The motor controller of a camera gimbal rides on a flat metal plate that swings past the operator's fingers. It needs a cover, 600 a year.

The board is 60 x 76 x 1.6 mm, on 2 mm spacers. From its centre, 3.2 mm holes lie at (±25, ±33); screws can come only from behind the plate. Sockets are soldered on, 6.2 mm high, and stand 2.5 mm out from the edges:

- top edge: 10.2 mm wide at x = 13, 15.3 mm at x = -9
- bottom edge: 7.7 mm at x = 15.5, a 12 mm switch at x = 1, a 12 mm USB opening at x = -14
- left edge: 10.2 mm at y = -9 and y = 12
- right edge: 12.8 mm at y = -19

Keep within 70 x 90 mm and 16 mm off the plate, for the fingers' sake. The motor drivers need air. The cover should also hold the board down.

The sockets are on the board before the cover goes on, so every port is a notch open to the rim, and the cover drops straight over them. In ABS this can be moulded without slides. The notches' edges lean 4 degrees, and the two mould halves shut against each other there. Walls are 1.5 mm with 1.5 degrees of draft.

The switch and the USB plug share one notch, 29.4 mm wide at the rim and centred on x = -6.5. With a notch each, a tongue 10 mm tall and only 0.6 mm wide at the rim would stand between them, which might not fill and would easily snap off.

Four bosses, 5.8 mm across, reach down to the board at its holes. The rim stands 0.5 mm clear of the plate, so the screws from behind clamp the board between bosses and spacers instead of pulling on the rim. Pilot holes of 2.4 mm take tapping screws.

The box is 66 x 82 x 13 mm. Its ceiling clears the sockets by about 2 mm. Seven slots, 34 x 2.4 mm, let warm air out. The outer edges are rounded 3 mm where fingers may meet them. The bosses may leave faint sink marks on the face.

The part in build123d (millimetres):

```python
"""Controller cover."""

from math import cos, radians, sin
from build123d import *

SPACER_H = 2
BOX_W = 66
BOX_L = 82
BOX_H = 13
BOX_WALL = 1.5
BOX_R = 4
BOX_DRAFT = 1.5
SHUT_OFF, PORT_PLAY = 4, 1.2  # the ports' edges lean, where the mould's halves shut on each other
BOX_LIFT = 0.5  # the rim stands clear, so that the bosses clamp the board
BOARD_W = 60
BOARD_L = 76
BOARD_T = 1.6
BOARD_HOLES = [(x, y) for x in (-25, 25) for y in (-33, 33)]
BOSS_D, BOSS_PILOT = 5.8, 2.3
PIN_PITCH = 2.54
SOCKET_H = 6.2
SOCKET_WALL = 1.3
PORTS = {
    "pan": (3, (13, BOARD_L / 2), 90),
    "roll": (3, (-BOARD_W / 2, -9), 180),
    "tilt": (3, (-BOARD_W / 2, 12), 180),
    "sensor": (4, (BOARD_W / 2, -19), 0),
    "joystick": (5, (-9, BOARD_L / 2), 90),
    "battery": (2, (15.5, -BOARD_L / 2), 270),
}
SWITCH_AT = (1, -BOARD_L / 2)
SWITCH_W = 12
USB_AT, USB_W = (-14, -BOARD_L / 2), 12
Z = Vector(0, 0, 1)


def socket_width(pins):
    return pins * PIN_PITCH + 2 * SOCKET_WALL


def cover_body(inset):
    with BuildPart() as part:
        with BuildSketch():
            RectangleRounded(BOX_W - 2 * inset, BOX_L - 2 * inset, BOX_R - inset)
        extrude(amount=BOX_H - inset, taper=BOX_DRAFT)
        fillet(part.edges().group_by(Axis.Z)[-1], 2 * BOX_WALL - inset)
    return part.part


BOARD_TOP = SPACER_H + BOARD_T - BOX_LIFT  # above the cover's rim


def cover_ports():
    """The notches in the cover's rim, for the sockets, the switch and the USB plug."""
    left, right = USB_AT[0] - USB_W / 2, SWITCH_AT[0] + SWITCH_W / 2  # switch and USB plug share a notch: a tongue between them would be too thin
    ports = [(at, way, socket_width(pins)) for pins, at, way in PORTS.values()] + [(((left + right) / 2, -BOARD_L / 2), 270, right - left)]
    with BuildPart() as notches:
        for at, way, width in ports:
            out = Vector(cos(radians(way)), sin(radians(way)), 0)
            with BuildSketch(Plane(at, Z.cross(out), out)) as mouth:
                Trapezoid(width + 2 * PORT_PLAY, BOARD_TOP + SOCKET_H + 0.7, 90 - SHUT_OFF, align=(Align.CENTER, Align.MIN))
                fillet(mouth.vertices().group_by(Axis.Y)[-1], 1)
            extrude(amount=5)
    return notches.part


ceiling = BOX_H - BOX_WALL
with BuildPart() as part:
    add(cover_body(0))
    add(cover_body(BOX_WALL), mode=Mode.SUBTRACT)
    with BuildSketch(Plane.XY.offset(ceiling)):
        with Locations(*BOARD_HOLES):
            Circle(BOSS_D / 2)
    extrude(amount=BOARD_TOP - ceiling, taper=1)
    fillet([e for e in part.edges(Select.LAST).filter_by(GeomType.CIRCLE) if abs(e.arc_center.Z - ceiling) < 0.01 and e.is_closed], 0.4)
    with BuildSketch(Plane.XY.offset(BOARD_TOP)):
        with Locations(*BOARD_HOLES):
            Circle(BOSS_PILOT / 2 + 0.05)
    extrude(amount=BOX_H - 0.6 * BOX_WALL - BOARD_TOP, taper=0.5, mode=Mode.SUBTRACT)
    fillet(part.edges(Select.LAST).filter_by(GeomType.CIRCLE).group_by(Axis.Z)[-1], 0.4)
    add(cover_ports(), mode=Mode.SUBTRACT)
    with BuildSketch(Plane.XY.offset(ceiling - 0.5)):
        with GridLocations(0, 7, 1, 7):
            SlotOverall(34, 2.4)  # vents
    extrude(amount=BOX_WALL + 1, taper=3, mode=Mode.SUBTRACT)

result = part.part
```
